Each side of an ROV's open frame needs a floor that carries half of a 600 N payload in sea water and lets the jets of two upright 330 mm ducts through at x 405, y ±590 (from the vehicle's middle, x outboard, y aft); 24 a year are needed, and the starboard one is the port one turned over. It is welded under a keel at x 150 to 200, cross tubes at y −90 and 490, and a 50 mm hoop centred on x 814 and y ±1027, with corners of 130 mm radius, that drains at (814, 0) and (240, −1027). M8 bolts hold feet (x 785 and 843, y ±644 and ±760), weights (x 270, 350 and 430, y 865 and 965) and a box to port or two oil compensators to starboard (x 612 and 712, y 660 and 860); M10 bolts hold a pump (x 175, y 460 and 660) and, six on a 124 mm circle at (610, −735), a thruster post bringing 350 N m, below which an 80 × 40 × 4 mm box beam is welded under the floor, along the thrust from the hoop's bow to its side; M6 earth screws sit at x 520, y 793 and 859.

The part is a flat frame with many holes, so I laser-cut it from 5 mm 5052-H32, which welds well and stands up to sea water. Every hole goes right through, including the two M6 threads, so the same plate serves both sides when turned over.

The inner edge is flush with the keel. The outer edge stands 17 mm beyond the hoop's tube, which leaves a land for the weld. Strips 50 mm wide stay under both cross tubes, and windows open much of the area beneath the jets.

The bow corner stays solid round the thruster post, because the post's moment must spread into the hoop. The beam under it does most of that; the 5 mm plate isn't meant to carry 350 N m alone. That corner shades part of the bow jet; its tip is rounded to 150 mm to let more of the jet through. With the 45 mm bar at x 280 to 325 it still covers about 41% of the bow duct's area, so the plate as drawn misses the need there. The bar must go between y −700 and −115, and the plate must be cut back to the duct's 330 mm circle. That circle passes 6 mm clear of the post's 160 mm flange, and the beam alone takes the 350 N m at about 41 MPa across its bolt holes. The strip at y 490 covers about 15% of the stern duct's area, but the cross tube on it shades as much, so it stays. At the stern a shelf outboard of x 570 carries the box or the compensators. Bolt holes are 9 and 11 mm; 14 mm holes drain the hoop and the post.

The model, in OpenSCAD:

```openscad
// Floor. Open under the ducts, so that the upright thrusters' jets get out.

$fn = 192;

sides = [1, -1];
corners = [[1, -1], [-1, -1], [1, 1], [-1, 1]];
clear_8 = 9;
clear_10 = 11;
scupper_d = 14;
hoop_x = 814;
hoop_y = 1027;
hoop_r = 130;
floor_t = 5;
floor_rim = 42;
box_side = 50;
keel_x = 175;
keel_in = keel_x - box_side / 2;
keel_out = keel_x + box_side / 2;
floor_bays = [[-700, -115], [-65, 465]];
floor_slit = [205, 280];
floor_window = [325, 780];
floor_lobe = [450, -520];  // the corner of the plate round a thruster's post
lobe_r = 150;
window_r = 20;
stern_window = [515, 770];  // open under the duct, as far as the shelf of junction box and compensators
stern_shelf = [570, 605];
base_floods = [[keel_out + 40, -hoop_y], [hoop_x, 0]];  // the hoop's flood holes
foot_y = 702;
u_bolt_y = 58;
u_bolt_span = 58;
weight_xs = [430, 350, 270];
weight_y = 915;
weight_span = 100;
duct_x = 405;
pad_at = 290;
level_y = 940;
level_angle = 45;
post_pcd = 124;
side_studs = [-33, -99];
junction_x = 662;
junction_y = 760;
junction_feet = [50, 100];
floor_stud_d = 6;
floor_studs = [for (x = side_studs) [520, junction_y - x]];  // for the straps from the junction box's base and wall
hpu_y = 560;
hpu_span = 200;

function polar(r, angle) = [r * cos(angle), r * sin(angle)];

function circle_of(pcd, count, start = 0) =
    [for (k = [0 : count - 1]) polar(pcd / 2, start + 360 * k / count)];

function grid(dx, dy, x = 0, y = 0) =
    [for (s = corners) [x + s[0] * dx, y + s[1] * dy]];

post_at = [duct_x + polar(pad_at, level_angle)[0], polar(pad_at, level_angle)[1] - level_y];
u_bolt_holes = grid(u_bolt_span / 2, u_bolt_y, hoop_x);
post_holes = [for (p = circle_of(post_pcd, 6, level_angle)) post_at + p];

// Round holes.
module holes(points, d) {
    for (p = points)
        translate(p) circle(d = d);
}

// A polygon with outer corners of radius r and inner corners of radius inner_r.
module rounded(points, r, inner_r) {
    offset(r = r) offset(delta = -r)
        offset(r = -inner_r) offset(delta = inner_r)
            polygon(points);
}

module bay(xs, ys) {
    translate([xs[0], ys[0]])
        offset(r = window_r) offset(delta = -window_r)
            square([xs[1] - xs[0], ys[1] - ys[0]]);
}

module outline() {
    intersection() {
        offset(r = hoop_r + floor_rim)
            square([2 * (hoop_x - hoop_r), 2 * (hoop_y - hoop_r)], center = true);
        translate([keel_in, -2 * hoop_y])
            square([2 * hoop_x, 4 * hoop_y]);
    }
}

module bow_window() {
    bow = floor_bays[0][0];
    ahead = floor_bays[0][1];
    inner = floor_window[0];
    outer = floor_window[1];
    rounded([
        [inner, bow], [floor_lobe[0], bow], floor_lobe,
        [outer, floor_lobe[1]], [outer, ahead], [inner, ahead]
    ], window_r, lobe_r);
}

module stern_opening() {
    outer = floor_window[1];
    rounded([
        [floor_slit[0], stern_window[0]], [outer, stern_window[0]],
        [outer, stern_shelf[1]], stern_shelf,
        [stern_shelf[0], stern_window[1]], [floor_slit[0], stern_window[1]]
    ], window_r, window_r);
}

module plan() {
    difference() {
        outline();

        bay(floor_slit, floor_bays[0]);
        bay(floor_slit, floor_bays[1]);
        bay(floor_window, floor_bays[1]);
        bow_window();
        stern_opening();

        for (s = sides) {
            holes([for (p = u_bolt_holes) p + [0, s * foot_y]], clear_8);
            holes([for (x = weight_xs) [x, weight_y + s * weight_span / 2]], clear_8);
            holes([[keel_x, hpu_y + s * hpu_span / 2]], clear_10);
        }
        holes(grid(junction_feet[0], junction_feet[1], junction_x, junction_y), clear_8);
        holes(post_holes, clear_10);
        holes(concat([post_at], base_floods), scupper_d);
        holes(floor_studs, floor_stud_d);
    }
}

linear_extrude(height = floor_t) plan();
```
